A drone's steering rotors sit on folding truss arms. This member is the lower edge of the arm's inner truss.

- It joins two vertical steel posts, 18 mm in diameter, with axes 1,577 mm apart.
- Its axis meets the inner post 258 mm above the ground and the outer post at 680 mm.
- The truss is flat, and its upper edge is level at 930 mm.
- 8 mm diagonals land on it at 54 mm (one), 677 mm and 1,265 mm (two each, 5 mm to either side) from the inner post, measured level.
- Two 12 mm motor cables are tied along its underside.
- The rotors lift with 285 N, 2,638 mm out from the inner post. Assume this truss carries all of it. Landing reverses the load at a lower value.
- Light weight matters. Outdoor use.
- Yearly need: 80.

Lift bends the arm upward, so this lower member is in tension. The pull is greatest at the outer post, where the truss is only 250 mm deep: 285 N × 1.061 m / 0.25 m = 1.21 kN, or 1.25 kN along the slope.

I choose round S355 tube, 16 × 1.5 mm. Its 68 mm² carries the load at 18 MPa, low enough for welded joints in a vibrating arm. On landing the member is pushed instead. In the truss's plane the longest stretch between diagonals is 640 mm, where the tube buckles at about 9.2 kN. Sideways the diagonals of a flat truss hardly hold it, so all 1,633 mm between the posts count, and it buckles at about 1.41 kN.

The landing load is only known to be below 285 N, which would push with 1.25 kN, so the tube holds with 13% to spare. This sets the wall. At 0.8 mm the tube would weigh 0.38 kg less, but it would buckle sideways at 0.86 kN, which a reversed load of 196 N at the rotors reaches, and could fold in a hard landing.

The slope lets the truss be deep at the body, where the moment is greatest, and shallow at the outer joint.

Both ends are notched to the 18 mm posts at the 15° slope, so they close round the posts for TIG welding. The tube is otherwise plain. The diagonals are notched to fit it, and the cables are held by ties, so no holes weaken the wall.

CAD program (CadQuery, mm):

```python
"""Inner low chord. It lies along x, from the inner post's axis at x = 0 to the outer post's; z is square to it, upward in the truss's plane."""

import math
import cadquery as cq

JOINT_POST_D = 18
LOW_CHORD_D, LOW_CHORD_WALL = 16, 1.5           # its wall keeps it from buckling sideways on landing
CAGE_Y = 1135
ROOT, FOLD = (545, CAGE_Y), (2065, 1765)
ARM_LOW, ARM_ROOT_LOW = 680, 258
LINK_SPAN = 68

run = math.dist(ROOT, FOLD) - LINK_SPAN
rise = ARM_LOW - ARM_ROOT_LOW
length = math.hypot(run, rise)
way = (rise / length, 0, run / length)          # the way the posts run, in the chord's frame
spare = 60

# the chord, sawn along the axes of the two posts
dx, dz = spare * way[0], spare * way[2]
between_posts = (
    cq.Workplane("XZ")
    .polyline([(-dx, -dz), (length - dx, -dz), (length + dx, dz), (dx, dz)])
    .close()
    .extrude(LOW_CHORD_D, both=True)
)
result = (
    cq.Workplane("YZ", origin=(-spare, 0, 0))
    .circle(LOW_CHORD_D / 2)
    .circle(LOW_CHORD_D / 2 - LOW_CHORD_WALL)
    .extrude(length + 2 * spare)
    .intersect(between_posts)
)

# its ends, notched to the posts
for x in (0, length):
    post = (
        cq.Workplane(cq.Plane(origin=(x, 0, 0), xDir=(0, 1, 0), normal=way))
        .circle(JOINT_POST_D / 2)
        .extrude(2 * spare, both=True)
    )
    result = result.cut(post)
```
